- The owner turns this knob to set a mower's cutting height; it lies under a hatch.
- Datum: the deck is z = 0, on the knob's axis; mm.
- Stub to drive: 26 diameter up to z = 7; then 24.4, and 23 across one flat, up to z = 13. It has a central pilot hole for a 4.2 mm tapping screw.
- A sealing collar, 37 across, stands round the stub up to z = 3. Do not touch it.
- Nine marks on the deck, 35 degrees apart, from radius 31 to 38. The knob must show which one is set; at mid-setting that is straight ahead, with the stub's flat on the mower's left.
- Shut, the hatch leaves 22 above the deck. Other parts stay 40 away from the axis.
- Turning takes up to 1 N m, with wet or gloved fingers. A hand may lean on it with 150 N.
- Rain and sun when the hatch is open.
- Make 60,000 a year.

Wet fingers and 1 N m ask for a large grip in a low space. The knob is a cap about 48 mm across with twelve raised ribs above a 54 mm rim, and its top is at z = 15.4, which leaves room for the screw head under the hatch.

Its 2.4 mm roof rests on the stub's top at z = 13, so a 150 N push goes straight down the stub. The foot stays at z = 3.2, just clear of the collar. One screw through the roof holds it.

A flat in the bore turns the stub and lets the knob go on one way only, so the pointer always agrees with the marks. The pointer's tip is at radius 31, where they begin. The flat is 11 mm wide and 6 mm high; 1 N m presses on it with roughly 8 MPa.

ASA keeps its colour outdoors. The walls are thin and every hollow opens downward, so a two-plate injection mould makes it without slides.

The model, in CadQuery:

```python
"""Height knob, at mid-setting: z = 0 is the ground, so the deck is at z = 199; the mower's nose is toward -y."""

import math
import cadquery as cq

DECK_Z = 199
BIG_SCREW = 4.2
CLEAR = {BIG_SCREW: 4.8}
STUB_D, STUB_TOP, KNOB_SEAT, KNOB_D, KNOB_FLAT = 26, 212, 206, 24.4, 23


def tan(angle):
    return math.tan(math.radians(angle))


def turned(profile):
    """The closed (radius, height) profile revolved about the z axis."""
    return cq.Workplane("XZ").polyline(profile).close().revolve(360, (0, 0), (0, 1))


def peg(d, z0, z1, draft=0):
    """A round from z0, where it is d across, to z1; with draft it narrows toward z1."""
    return turned([(0, z0), (d / 2, z0), (d / 2 - abs(z1 - z0) * tan(draft), z1), (0, z1)])


def flat_bore(d, flat, z0, z1, draft=0):
    """A round with one flat; with draft it narrows toward z1."""
    x0, x1 = flat - d / 2, d
    grow = (z1 - z0) * tan(draft)
    beyond_flat = (
        cq.Workplane("XY", origin=((x0 + x1) / 2, 0, z0))
        .rect(x1 - x0, 2 * d)
        .workplane(offset=z1 - z0)
        .rect(x1 - x0 + 2 * grow, 2 * d + 2 * grow)
        .loft(ruled=True)
    )
    return peg(d, z0, z1, draft).cut(beyond_flat)


foot, top = DECK_Z + 3.2, STUB_TOP + 2.4
knob = turned([(0, top), (21, top), (23.4, top - 2), (24, foot + 2), (27, foot + 2), (27, foot), (21.6, foot), (21.2, top - 2.4), (0, top - 2.4)])

# grip
rib = peg(4, foot + 1, top - 3, draft=2).val()
knob = knob.union(cq.Workplane("XY").polarArray(23.6, 15, 360, 12).eachpoint(lambda loc: rib.moved(loc)))

# pointer
knob = knob.union(cq.Workplane("XY", origin=(0, 0, foot)).polyline([(0, -31), (4, -25), (-4, -25)]).close().extrude(2))

knob = knob.union(peg(30, foot, top - 1, draft=-1))
knob = (
    knob.cut(peg(STUB_D + 1.6, foot, KNOB_SEAT, draft=3))
    .cut(flat_bore(KNOB_D + 0.4, KNOB_FLAT + 0.4, KNOB_SEAT - 1, STUB_TOP, 1))
    .cut(peg(CLEAR[BIG_SCREW], foot, top))
)

result = knob
```
